An upright refrigerated cabinet, 690 mm wide and 775 deep, needs its left outer wall, which also encloses the machinery bay on top. Measured from the wall's lower front outer corner, the wall is 1,962 high; a base tray welds in at height 0, a deck with its top at 1,623, and a back panel just inside the rear edge. The front must give a magnetic door gasket a flat landing from 16 to 34 mm in from the outer face, and a plastic strip hides the landing's inner edge if that edge ends 45 to 48 mm in. A header hangs on three M4 screws, 21 mm in, at heights 1,677, 1,802 and 1,937, and needs about 2 mm of height adjustment each way. Foam bonds to the inside; the outside is wiped daily in a wet kitchen. 3,000 a year.

The landing settles the material. It has to attract a magnet and resist wet cleaning, so the wall is ferritic 430 stainless; 304 would hardly attract the magnet. The foam stiffens the large face, so 0.6 mm is enough.

Wall, landing and laps are one laser-cut blank, folded on a press brake, which leaves no seam for dirt on the visible corner. The front flange is 47 mm wide, so it carries the whole gasket and ends under the plastic strip. The rear flange is 20 mm, a lap for spot-welding the back. A 15 mm flange along the top stiffens the edge that no foam supports. All bends have an inside radius of 0.6 mm, one sheet thickness.

The three header holes are upright slots, 4.5 x 8.5 mm, which give an M4 screw the 2 mm each way. Both long bends run unbroken past the deck. Even a small nick there, 2 mm high and 2 mm round each side of the corner, would go right through the sheet, and at the front it would let wash water and dirt in to the foam.

The model, in CadQuery:

```python
"""Left side.

x = 0 is the cabinet's middle, so the wall's outer face is at x = -345; y = 0 is its front and z = 0 its lower edge.
H, BASE_Z and HEADER_SCREW_ZS are heights above the floor, which is 128 below that edge.
"""

import cadquery as cq

W, D, H = 690, 775, 2090
X = W / 2
BASE_Z = 128
SKIN = 0.6
FRAME, LAP = 47, 20  # front frame and welded laps
CLEAR = 4.5
HEADER_SCREW_X = 324
HEADER_SCREW_ZS = (1805, 1930, 2065)

top = H - BASE_Z

# side wall with its rear lap and front frame
side = (
    cq.Workplane("XY")
    .moveTo(LAP - X, D)
    .lineTo(2 * SKIN - X, D)
    .tangentArcPoint((-2 * SKIN, -2 * SKIN))
    .lineTo(-X, 2 * SKIN)
    .tangentArcPoint((2 * SKIN, -2 * SKIN))
    .lineTo(FRAME - X, 0)
    .lineTo(FRAME - X, SKIN)
    .lineTo(2 * SKIN - X, SKIN)
    .tangentArcPoint((-SKIN, SKIN))
    .lineTo(SKIN - X, D - 2 * SKIN)
    .tangentArcPoint((SKIN, SKIN))
    .lineTo(LAP - X, D - SKIN)
    .close()
    .extrude(top - 3 * SKIN)
)

# top flange, bent from the same wall
flange = (
    cq.Workplane("XZ", origin=(0, D - 3 * SKIN, 0))
    .moveTo(15 - X, top)
    .lineTo(2 * SKIN - X, top)
    .tangentArcPoint((-2 * SKIN, -2 * SKIN))
    .lineTo(-X, 0)
    .lineTo(SKIN - X, 0)
    .lineTo(SKIN - X, top - 2 * SKIN)
    .tangentArcPoint((SKIN, SKIN))
    .lineTo(15 - X, top - SKIN)
    .close()
    .extrude(D - 6 * SKIN)
)
side = side.union(flange)

slots = (
    cq.Workplane("XZ")
    .pushPoints([(-HEADER_SCREW_X, z - BASE_Z) for z in HEADER_SCREW_ZS])
    .slot2D(CLEAR + 4, CLEAR, 90)  # sets the header's height over the door
    .extrude(-SKIN)
)
side = side.cut(slots)

result = side
```
